At the tail of a small quadcopter frame, two crossing arms are pressed onto the floor plate by this piece. Its datum is the M2 screw on the centre line, on which a 5 mm metal post stands and bears down. Two KF2-M2 broaching nuts sit 10.0 mm to either side and 7.0 mm behind that screw; they ask for 3.75 mm holes, sheet of 1.53 mm or more, and 4.2 mm to the nearest edge. When a rotor is knocked upward with 20 N, the arm pushes at its nut with about 83 N. A board stack ends 6 mm ahead of the datum. The kit sells 500 a year and is used over damp grass.

Three fasteners in a shallow V suggest a small boomerang: a lobe of 3.2 mm radius under the post, and two ears of 4.2 mm radius, the least that the nuts allow. The front lobe ends 2.8 mm short of the boards.

The plate is routed from 1.6 mm phenolic laminate, the first practical thickness above the nuts' 1.53 mm. A metal plate could be thinner by strength, but the nuts would still need that depth, and it would weigh more.

The 5 mm post stands wholly on the front lobe. Its screw hole is 2.1 mm, close enough to keep the plate in register with the arms, and has a 0.3 mm lead-in on the underside. The seats for the nuts are left sharp so that their knurls cut in and hold against turning.

The part in build123d (millimetres):

```python
"""Rear clamp plate.

The origin is the middle of the frame, 17 mm ahead of the post's screw; the nose points to -y, and z = 0 is the underside.
"""

import math
from build123d import *

WHEELBASE = 125
FRONT_TRACK, REAR_TRACK = 102.5, 88.5
MOTOR_Y = math.sqrt(WHEELBASE**2 - ((FRONT_TRACK + REAR_TRACK) / 2) ** 2) / 2
REAR_MOTOR = (REAR_TRACK / 2, MOTOR_Y)
REAR_SWEEP = 25.5
REAR_REACH = 38


def polar(at, length, angle):
    return at[0] + length * math.cos(math.radians(angle)), at[1] + length * math.sin(math.radians(angle))


def lobe(at, radius):
    """In an outline: an arc about a point."""
    return (*at, 0, radius)


REAR_NUT = polar(REAR_MOTOR, -REAR_REACH, REAR_SWEEP)
POST = (0, 17)
ROOT_HOLE, LEAD_IN = 2.1, 0.3  # close holes in the sandwich, so that the screws locate the arms; chamfer at a mouth
PRESS_EDGE = 4.2
PRESS_HOLE = 3.75
CLAMP_T = 1.6
POST_LOBE_R = 3.2
TAIL_BAY = (0, 22.7, 2)
REAR_EAR = lobe(REAR_NUT, PRESS_EDGE)


def outline(corners):
    """The face inside a closed run of filleted corners and lobes, joined by straight lines."""
    nodes = [(Vector(c[0], c[1]), c[2], c[3] if len(c) > 3 else 0) for c in corners]
    sides = []
    for (a, _, ra), (b, _, rb) in zip(nodes, nodes[1:] + nodes[:1]):
        way = (b - a).normalized().rotate(Axis.Z, math.degrees(math.asin((ra - rb) / (b - a).length)))
        out = Vector(way.Y, -way.X)
        sides.append([a + out * ra, b + out * rb, way])
    for (_, radius, _), before, after in zip(nodes, sides[-1:] + sides, sides):
        setback = radius * math.tan(math.radians(before[2].get_angle(after[2])) / 2)
        before[1], after[0] = before[1] - before[2] * setback, after[0] + after[2] * setback
    edges = []
    for (start, end, way), (onward, _, _) in zip(sides, sides[1:] + sides[:1]):
        assert (end - start).dot(way) > 0, f"fillets overlap at {start}"
        edges += [Edge.make_line(start, end), Edge.make_tangent_arc(end, way, onward)]
    return Face(Wire(edges))


def both_sides(half):
    """A right-hand half outline, listed from nose to tail, with its mirror image."""
    return half + [(-x, *rest) for x, *rest in reversed(half) if x]


def pair(at):
    return [at, (-at[0], at[1])]


def from_below(places):
    return [Plane(at[:2], z_dir=(0, 0, -1)) for at in places]


with BuildPart() as clamp:
    with BuildSketch():
        add(outline(both_sides([lobe(POST, POST_LOBE_R), REAR_EAR, TAIL_BAY])))
    extrude(amount=CLAMP_T)
    with Locations(*from_below([POST])):
        CounterSinkHole(ROOT_HOLE / 2, ROOT_HOLE / 2 + LEAD_IN, counter_sink_angle=90)
    with Locations(*pair(REAR_NUT)):
        Hole(PRESS_HOLE / 2)

result = clamp.part
```
